- This part turns with a humanoid robot's waist. It joins the yaw drive in the pelvis to the post and the bar that carry the upper body.
- Datum: the yaw axis and the face of the drive's flange.
- Flange: 44 mm across. Six M5 threads on a 26 mm circle at 0, 65, 115, 180, 230 and 310° from the robot's left toward its back; two 5 mm drive pins at 32.5 and 147.5°. Cables come up through the drive's 11 mm bore; the flange itself is open to 18 mm.
- The pelvis stands still 1.5 mm below the flange's face.
- Post: foot 62 wide and 36 deep, centred on the axis. M5 screws at 23 mm to each side and 11 mm fore and aft; 5 mm dowels at 26 mm to each side.
- Bar: foot 60 wide and 14 deep, centred 40 mm behind the axis. M5 screws at 16 mm to each side.
- Two rods pull the bar up with 2.45 kN in all while the post presses down. Yaw torque peaks at 51 N m.
- Quantity: 50 a year.

The bar's pull sets the thickness. Its 2.45 kN acts 22 mm behind the edge of the post's foot, which makes 54 N m. Across the 106 mm of plate there, 8 mm of thickness, less the shallow recesses, gives about 50 MPa, comfortable for 7075 under a load that comes and goes.

The plate is a plain disc, 112 mm across. The corners of the bar's foot lie 55.8 mm from the axis, so the disc just supports them. It is milled, since nearly all the work is holes.

Underneath, a 44 mm recess, 1 mm deep, centres it on the flange and leaves 0.5 mm to the pelvis. On top, a 37 mm pocket sinks the flange screws' seats by 3 mm, inside the pattern of the post's screws. Reamed holes take the drive pins. The post's dowels are pressed into 4.98 mm holes, so they stay here when the post comes off. A 13 mm hole passes the cables.

The model, in build123d:

```python
"""Waist plate, drawn where it sits in the robot: z = 0 is the hip axis, and the face of the drive's flange lies at z = 103. x points to the robot's left, y to its back."""

import math
from dataclasses import dataclass
from functools import cache
from build123d import *

SEAM = 0.5
PRESS = 0.02  # interference on a diameter
SHIM = 0.2  # under the outer ring of the drive's output bearing
LEAD_IN = 0.4
CLEARANCE = {2: 2.4, 2.5: 2.9, 3: 3.4, 4: 4.5, 5: 5.5}


@dataclass(frozen=True)
class Drive:
    """A hollow joint module. z = 0 is its mounting face and +z its output; one socket faces +y, the other the bore."""

    name: str
    family: str  # its modules share output bearing, flange, driver and cap
    d: float
    motor: tuple  # stator diameter, stack, end winding, stator bore, rotor bore, bare rim
    stack_top: float
    bearing: tuple  # crossed rollers: bore, outside, width, rollers' circle
    rotor_bearing: tuple  # name, bore, outside
    gear_step: float  # where the ring gear steps down into the end winding
    bore: float  # cable way
    tube: float
    plate: float  # thickness of the bracket that carries it and clamps its bearing
    mounting: tuple  # thread, circle, count, screw length
    gear_dowels: tuple
    output: tuple  # thread, circle, angles, screw length
    pins: tuple  # angles of the two fitted drive pins, which have the screws' size and circle
    flange: float
    pad: float  # thickness of the bracket on its output
    shield: float  # its seat in the housing
    board: float
    board_screws: tuple  # unevenly spaced, as are the shield's screws beside them: both go on one way only
    socket_gap: float  # from the axis to the mouth of the socket that faces it
    encoders: tuple  # outside diameters of the rotor's and the output's magnet
    gear: tuple  # cycloidal: pins in the ring gear, eccentricity, pins' circle, outside
    torque: tuple  # motor: rated and peak N m, rpm, crest of the rated current
    grams: tuple  # stator, rotor, outer ring, inner ring, ring gear, carrier, eccentric shaft

    ratio = property(lambda self: self.gear[0] - 1)
    bearing_back = property(lambda self: PILOT - self.bearing[2])
    gear_front = property(lambda self: self.bearing_back - SHIM)
    in_frame = property(lambda self: self.bearing[1] > self.gear[3])  # a bearing too large for the housing sits in the link's frame
    opening = property(lambda self: round(self.bearing[3]) + 2)  # clear of the inner ring
    nose = property(lambda self: self.gear_front if self.in_frame else 0)
    stack_end = property(lambda self: self.stack_top - self.motor[1])
    anvil_way = property(lambda self: self.rotor_bearing[1] + 2 * SEAM)  # through flange and carrier, on to the end of the eccentric shaft
    cup_floor = property(lambda self: self.stack_top - CUP)
    shield_front = property(lambda self: self.stack_end - self.motor[2] - 1)
    shield_back = property(lambda self: self.shield_front - SHIELD)
    rear_bearing = property(lambda self: self.shield_back + DISH + LIP + WAVE_ROOM)
    board_top = property(lambda self: self.shield_back - BOARD)
    flange_top = property(lambda self: self.plate + SEAM + RECESS)
    screw_seat = property(lambda self: self.flange_top + self.output[0] - 1)
    lead_r = property(lambda self: self.board / 2 - 5)
    screw_aside = property(lambda self: math.degrees(2 * SHIELD_SCREW_ASIDE / self.shield))
    heavy = property(lambda self: self.family in ("Medium", "Large"))
    shrink = property(lambda self: 0.04 if self.heavy else 0.03)
    sockets = property(lambda self: {"Small": ("Nano-Fit",) * 2, "Calf": ("Micro-Fit 2", "GH4")}.get(self.family, ("Micro-Fit",) * 2))
    gap_pad = property(lambda self: {"Small": None, "Calf": "Calf gap pad"}.get(self.family, "Gap pad"))
    lead_pitch = property(lambda self: 4.8 if self.heavy else 4.2)


PILOT = 1.5  # the output bearing stands proud and centres the module in its bracket
RECESS = 1  # the output flange centres the next bracket
CUP = 2.5
SHIELD = 4
DISH, LIP, WAVE_ROOM = 5, 1, 1  # the shield's hollow for the rotor's encoder, and the seat and working height of its wave washer
SHIELD_SCREW_ASIDE = 4
BOARD = 1.6
GROOVE = 7  # for a loom
SIX_SCREWS, TWO_PINS = (0, 65, 115, 180, 230, 310), (32.5, 147.5)  # they leave a way for the loom
MEDIUM = Drive("Medium", "Medium", 77, (70, 10, 5, 51, 40, 2), -21, (35, 60, 10, 46.8), ("6803", 17, 26), -13.8, 11, 12.6, 5.5, (4, 68, 6, 12), (6, 12), (5, 26, SIX_SCREWS, 20), TWO_PINS,
               44, 8, 73, 72, (15, 135, 235), 19, (48, 18), (28, 0.55, 45.8, 60), (0.75, 2.1, 4050, 8.3), (192, 52, 77, 53, 70, 160, 14))
PELVIS_TOP = 96  # mounting face of the waist yaw drive
DOWELS = {"Large dowel": (6, 16), "Small dowel": (5, 12)}
DOWEL_HOLES = {name: d - PRESS for name, (d, _) in DOWELS.items()}  # in the piece that keeps the pins; the other is reamed H7
WAIST_BALL = (50, 40, 120)
WAIST_PLATE_TOP = 110
POST_SCREWS, POST_DOWELS = [(x, y) for x in (-23, 23) for y in (-11, 11)], [(-26, 0), (26, 0)]
BAR_SCREW_X = 16
X, Y, Z = Vector(1, 0, 0), Vector(0, 1, 0), Vector(0, 0, 1)
CUT = Mode.SUBTRACT


def facing(point, out, up=None):
    """A place on a face: its z points out of the face, its y along up."""
    return Location(Plane(point, x_dir=None if up is None else up.cross(out), z_dir=out))


def outline(*corners):
    """A polygon; a third number rounds that corner."""
    with BuildSketch() as sketch:
        with BuildLine():
            Polyline(*[c[:2] for c in corners], close=True)
        make_face()
        for u, v, radius in (c for c in corners if len(c) > 2):
            fillet(sketch.vertices().sort_by_distance((u, v))[0], radius)
    return sketch.sketch


def rectangle(u0, u1, v0, v1, radius=0):
    with BuildSketch() as sketch:
        with Locations(((u0 + u1) / 2, (v0 + v1) / 2)):
            RectangleRounded(abs(u1 - u0), abs(v1 - v0), radius) if radius else Rectangle(abs(u1 - u0), abs(v1 - v0))
    return sketch.sketch


def disc(d, *centres):
    with BuildSketch() as sketch:
        with Locations(*(centres or [(0, 0)])):
            Circle(d / 2)
    return sketch.sketch


def prism(sketch, axis, start, end, mode=Mode.ADD):
    """Extrudes along "x" (a sketch in y, z), "y" (in x, z) or "z" (in x, y)."""
    plane, way = {"x": (Plane.YZ, X), "y": (Plane.XZ, Y), "z": (Plane.XY, Z)}[axis]
    return extrude(sketch.moved(Pos(way * start) * plane.location), amount=end - start, dir=way, mode=mode)


def turned(profile, mode=Mode.ADD, at=Location()):
    """Revolves a profile of (radius, z) about z."""
    return revolve(outline(*profile).moved(at * Plane.XZ.location), Axis.Z.located(at), mode=mode)


@cache
def hole_form(steps):
    with BuildPart() as form:
        turned([(0, -steps[0][1]), *[(d / 2, -depth) for d, depth in steps], *([(0, -steps[-1][1])] if steps[-1][0] else [])])
    return form.part


def holes(places, *steps):
    """Stepped holes, each step a (diameter, depth) from the mouth inward."""
    form = hole_form(steps)
    with Locations(*places):
        add(form, mode=CUT)


def plain_holes(places, d, depth):
    holes(places, (d, 0), (d, depth))


def seats(places, d, depth):
    holes(places, (d + 2 * LEAD_IN, 0), (d, LEAD_IN), (d, depth))


def round_places(circle, angles, z=0):
    return [Rot(Z=angle) * Pos(circle / 2, 0, z) for angle in angles]


def drive_pin_holes(drive, at, start, end):
    """Reamed, with the lead-in toward the module."""
    seats([at * p * Rot(X=180) for p in round_places(drive.output[1], drive.pins, start)], drive.output[0], end - start)


def output_pad(drive, at, groove=0, extra=0, floor=0):
    """Where a bracket sits on a module's flange: recess, cable hole, sunk screw heads, drive pins, and a cable groove toward -y. extra thickens the pad, floor what lies under the heads."""
    thread, circle, angles, _ = drive.output
    back, top, seat = drive.plate + SEAM, drive.plate + SEAM + drive.pad + extra, drive.screw_seat + floor
    seats([at * Pos(0, 0, back) * Rot(X=180)], drive.flange, RECESS)
    plain_holes([at * Pos(0, 0, top)], drive.bore + 2, top - back)
    if top > seat:
        plain_holes([at * Pos(0, 0, top)], circle + 2 * thread + 1, top - seat)
    plain_holes([at * p for p in round_places(circle, angles, seat)], CLEARANCE[thread], seat - back)
    drive_pin_holes(drive, at, drive.flange_top, seat)
    if groove:
        bed = drive.flange_top + 1 + floor
        extrude(rectangle(-GROOVE / 2, GROOVE / 2, 0, -groove).moved(at * Pos(0, 0, bed)), amount=top - bed, dir=Plane(at).z_dir, mode=CUT)


WAIST_AT = facing((0, 0, PELVIS_TOP), Z, Y)

with BuildPart() as piece:
    prism(disc(112), "z", WAIST_PLATE_TOP - MEDIUM.pad, WAIST_PLATE_TOP)
    output_pad(MEDIUM, WAIST_AT)
    plain_holes([Pos(*p, WAIST_PLATE_TOP) for p in POST_SCREWS + [(s * BAR_SCREW_X, WAIST_BALL[1]) for s in (1, -1)]], 5, MEDIUM.pad)
    seats([Pos(*p, WAIST_PLATE_TOP) for p in POST_DOWELS], DOWEL_HOLES["Small dowel"], MEDIUM.pad)

result = piece.part
```
